A hand-worn measuring device sits on a rigid saddle that is strapped to the back of the hand. Please design the cushion between saddle and skin.

The saddle's underside is flat over 48 mm across the hand and 24 mm along it; beyond that width it curves down. Two case screws enter it from below, 17 mm to each side of the middle and 15 mm behind the front edge. Their heads sit in recesses 3.6 mm across, and service needs a driver on them with the cushion in place. Just behind the saddle, the hard foot of the thumb's bracket hangs 1.9 mm lower than the saddle's flat.

The strap can press the saddle onto the hand with about 40 N when a finger is pushed back. Users share the device indoors, and it touches bare, sometimes damp skin. We build 100 devices a year, with one cushion each.

A flat seat needs only a flat cushion, so I cut it from 3 mm closed-cell foam sheet and glue it on. Closed cells do not soak up sweat, which matters when users share the device.

It covers the whole flat, 48 × 24 mm. That leaves about 1,110 mm² after corners and holes, so 40 N gives 40 / 1,110 = 0.036 MPa if it spreads evenly. A smaller pad would press harder for no gain.

The 3 mm thickness stands 3 - 1.9 = 1.1 mm proud of the bracket's foot. The foam must therefore be firm enough to squash by less than 1.1 / 3 = 37% at 0.036 MPa; a softer sponge would let the foot press on the hand.

The corners have a 4 mm radius, so no sharp tip sits on the skin or starts to peel. Two 4 mm holes lie over the screws. They clear the 3.6 mm recesses, so the saddle comes off without tearing the pad away.

The part in FreeCAD (millimetres):

```python
"""Hand pad. The origin is on the middle line, 6 behind the saddle's front edge; y points forward, and z = 0 is the side on the skin."""

import FreeCAD as App
import Part
from FreeCAD import Vector

FRONT_SCREWS = [(-17, -9), (17, -9)]
SADDLE_Y = (-18, 6)
PAD_W, PAD_T, PAD_R, PAD_HOLE = 48, 3, 4, 4  # the holes let a driver reach the front screws

pad = Part.makeBox(PAD_W, SADDLE_Y[1] - SADDLE_Y[0], PAD_T, Vector(-PAD_W / 2, SADDLE_Y[0], 0))
corners = [e for e in pad.Edges if e.BoundBox.ZLength > PAD_T / 2]
pad = pad.makeFillet(PAD_R, corners)
for x, y in FRONT_SCREWS:
    pad = pad.cut(Part.makeCylinder(PAD_HOLE / 2, PAD_T + 2, Vector(x, y, -1)))

result = pad
Part.show(result)
```
